When suction cups lift a domed moulding into a gripper, something has to stop it at the right height without scratching it. That is this part's job, twice in each gripper, so twelve a year.

It hangs under a rib of the gripper's body. Zero is the middle of the flat seat there, the floor of a pocket 23.6 mm wide and 89.6 mm long, whose corners have a radius of 5.5 mm. M5 screws come down through the seat, 36 mm to each side of the middle along its length, and reach 13 mm into the part. The moulding's crown is 36 mm below the seat in the middle, and 42 mm below it at 43 mm to each side.

A cup works close by. Its lip stays within a 62 mm circle centred 37 mm to one side of the seat's long middle line and 8 mm along it, over the lowest 25 mm. Leave it 3 mm. It presses the moulding up with about 95 N.

The moulding touches this part at every pick, so it is acetal, milled from a block 86 × 20 × 42 mm. The underside is an arc that rises 6 mm in the middle and follows the crown, which spreads the 95 N along the pad.

The cup's circle reaches 4 mm into the pad's flank. I cut a round bay there, 70 mm in diameter about the same centre and 30 mm high. It is 8 mm deep, leaves 12 mm of pad, and keeps 4 mm free round the lip.

Between the screws the upper half does no work, so an opening 56 mm wide and 21 mm deep takes it away. Two feet of 15 mm remain at the ends. Each holds a brass M5 insert in a 6 mm hole, 15 mm deep, since a thread in acetal would wear.

CAD program (CadQuery, mm):

```python
"""Crown pad."""

import cadquery as cq

M5 = 5
INSERT = {M5: (6, 10, 15)}  # brass heat-set inserts: hole, length, depth of the hole
CROWN_L, CROWN_W, CROWN_H, CROWN_SAG, CROWN_SCREWS = 86, 20, 42, 6, 72
BAY_D = 70
BAY_AT = (-37, -8)
BAY_H = 30

hole, _, depth = INSERT[M5]

window = cq.Workplane("XY").box(CROWN_W, CROWN_SCREWS - 16, CROWN_H).edges("|X").fillet(8)
bay = cq.Workplane("XY", origin=(*BAY_AT, -CROWN_H)).circle(BAY_D / 2).extrude(BAY_H)

pad = (  # under the ribs
    cq.Workplane("YZ")
    .moveTo(-CROWN_L / 2, -CROWN_H)
    .lineTo(-CROWN_L / 2, 0)
    .lineTo(CROWN_L / 2, 0)
    .lineTo(CROWN_L / 2, -CROWN_H)
    .threePointArc((0, CROWN_SAG - CROWN_H), (-CROWN_L / 2, -CROWN_H))
    .close()
    .extrude(CROWN_W / 2, both=True)
    .edges("|X")
    .edges("<Z")
    .fillet(3)
    .cut(window)
    .cut(bay)
    .copyWorkplane(cq.Workplane("XY"))
    .pushPoints([(0, -CROWN_SCREWS / 2), (0, CROWN_SCREWS / 2)])
    .hole(hole, depth)
)

result = pad
```
